- Passes a worm wheel's torque to a lead screw through a slip clutch, and carries the screw's thrust between its two bearings.
- Datum: the wheel's mid-plane, forward positive, in mm.
- Screw: 10 diameter, with a 3 wide key from -8 to 8, standing 6.2 from the axis.
- Ahead: a bearing at 10, inner ring 17 outside, outer ring standing still. Behind: a 20 mm washer at -10.65.
- Wheel: 16 bore, from -4.35 to 4.35; its friction linings, 17 to 31 in diameter, end at -5.45 and 5.45.
- A pressure plate lies behind the rear lining, its 16.3 hole flattened to 14.3. Three disc springs of 16.3 bore push it forward with 2,040 N.
- Slip torque up to 6.4 N m; thrust 4 kN, 7.2 kN at overload.
- Runs in grease; 5,000 a year.

One piece serves as spacer, friction face and driver, so squareness matters most. It is turned from C45, with bore, seat and friction face in one chucking.

The body is 20.65 long and fills the space between bearing and washer. A 31 mm flange, 3 thick, faces the front lining over its full width. Ahead of it a 15 mm nose touches only the bearing's inner ring and holds the flange 1.55 mm off the standing outer ring. The nose is the weakest section: 7,200 N / 94 mm² = 77 N/mm².

The wheel slips on a 15.95 seat. Two flats, 14 apart, drive the pressure plate. They stop level with the wheel's rear face, so the wheel still runs on a full round.

The keyway runs right through, so it can be broached, and reaches 6.4 from the axis, 0.2 clear of the key. At 6.4 N m the key carries about 1,280 N.

The model, in FreeCAD:

```python
"""Clutch hub. z counts forward from the wheel's mid-plane. It is also the spacer that carries the thrust between the bearings."""

import FreeCAD as App
import Part
from FreeCAD import Vector

WHEEL_W = 8.7
HUB_D = 16
HUB_FLATS = 14
HUB_FLANGE_T = 3
PRESSURE_T = 2.5
FRICTION_D = 31
LINING_T = 1
BOND_T = 0.1
SPRINGS = 3
SPRING_T = 0.8
SPRING_CONE = 0.3
FLANGE_AT = WHEEL_W / 2 + BOND_T + LINING_T
PRESSURE_AT = -FLANGE_AT - PRESSURE_T
HUB_AT = PRESSURE_AT - SPRINGS * SPRING_T - SPRING_CONE
KEY_W = 3
KEYWAY_DEPTH = 1.4
JOURNAL_D = 10
FRONT_BEARING_AT = 10
SHOULDER_D = 15


def half(*points):
    """A half section through (diameter, z) points, to be revolved."""
    corners = [Vector(d / 2, 0, z) for d, z in points]
    return Part.Face(Part.makePolygon(corners + corners[:1]))


HUB_SEAT = [(HUB_D - 0.65, HUB_AT), (HUB_D - 0.05, HUB_AT + 0.3), (HUB_D - 0.05, FLANGE_AT), (FRICTION_D, FLANGE_AT)]
HUB_NOSE = [(SHOULDER_D, FRONT_BEARING_AT), (SHOULDER_D, FLANGE_AT + HUB_FLANGE_T), (FRICTION_D - 1, FLANGE_AT + HUB_FLANGE_T), (FRICTION_D, FLANGE_AT + HUB_FLANGE_T - 0.5)]
HUB_FLAT_L = -WHEEL_W / 2 - HUB_AT

section = half((JOURNAL_D, HUB_AT), *HUB_SEAT, *reversed(HUB_NOSE), (JOURNAL_D, FRONT_BEARING_AT))
hub = section.revolve(Vector(0, 0, 0), Vector(0, 0, 1), 360)
keyway = Part.makeBox(JOURNAL_D / 2 + KEYWAY_DEPTH, KEY_W, 3 * FRONT_BEARING_AT, Vector(0, -KEY_W / 2, -1.5 * FRONT_BEARING_AT))
flats = [Part.makeBox(HUB_D, 2, HUB_FLAT_L, Vector(-HUB_D / 2, y, HUB_AT)) for y in (HUB_FLATS / 2, -HUB_FLATS / 2 - 2)]
hub = hub.cut([keyway] + flats).removeSplitter()

result = hub
Part.show(result)
```
